- Tyre for the driven wheels of a small indoor toy; it must grip hard floors and short rugs.
- Heights are from the wheel's inner face. The plastic rim is 40 mm across at 1.2 mm, tapering to 39.6 mm near its end face at 14.5 mm. A 42 mm flange closes the inner side, below 1.2 mm.
- A hub cap of 37 mm diameter is screwed on afterwards. Its skirt ends at 16.5 mm and carries a moulding mark that needs 0.7 mm of radial room.
- The axle is 23 mm above the floor.
- Each wheel carries 1.7 N and is driven with up to 74 mN·m, both ways.
- The tyre must not creep or be pulled off by a child.
- Yearly quantity: 120,000.

Grip decides the material: soft TPE, moulded as one closed ring without glue or a second operation.

The axle height makes the outside 46 mm. The tread is slightly crowned, with rounded shoulders, and the mould parts at the crown.

Inside, the ring is 0.45 mm smaller in radius than the rim all along its taper. Stretching it on by about 2% gives the grip that carries the drive torque.

Friction alone would not stop a child's fingers, so a 2 mm thick bead reaches inward over the rim's end face to a radius of 16.5 mm. The cap's skirt closes on it and traps it.

A thin lip of 37.4 mm bore surrounds the cap and hides the joint. Behind it the ring opens to 38.4 mm, which leaves room for the cap's moulding mark.

The model, in CadQuery:

```python
"""Tyre."""

import cadquery as cq

WHEEL_R = 23
TYRE_W = 19
DOME_R = 18.5
RIM_R = 20
RIM_H = 14.5
RIM_FLANGE = 1.2
BEAD_R = 16.5
BEAD_H = 2
TYRE_STRETCH = 0.45
GATE_ROOM = 0.7


def tyre_ring(bore_r, back):
    crown, lip = (back + TYRE_W) / 2, DOME_R + 0.2
    section = (
        cq.Sketch()
        .arc((WHEEL_R - 0.8, back), (WHEEL_R, crown), (WHEEL_R - 0.8, TYRE_W))
        .segment((20.6, TYRE_W))
        .segment((20.3, TYRE_W - 0.5))
        .segment((20, TYRE_W))
        .segment((lip, TYRE_W))
        .segment((lip, TYRE_W - 0.5))
        .segment((DOME_R + GATE_ROOM, TYRE_W - 1.1))
        .segment((DOME_R + GATE_ROOM, RIM_H + BEAD_H))  # a groove behind the lip takes the dome's gate
        .segment((BEAD_R, RIM_H + BEAD_H))
        .segment((BEAD_R, RIM_H))
        .segment((bore_r - 0.2, RIM_H))
        .segment((bore_r, back))
        .close()
        .assemble()
        .vertices(">X")
        .fillet(1.1)
        .reset()
    )
    return cq.Workplane("XZ").placeSketch(section).revolve(360, (0, 0, 0), (0, 1, 0))


def make_tyre():
    """A driven front tyre: soft, and stretched onto its rim."""
    return tyre_ring(RIM_R - TYRE_STRETCH, RIM_FLANGE)


result = make_tyre()
```
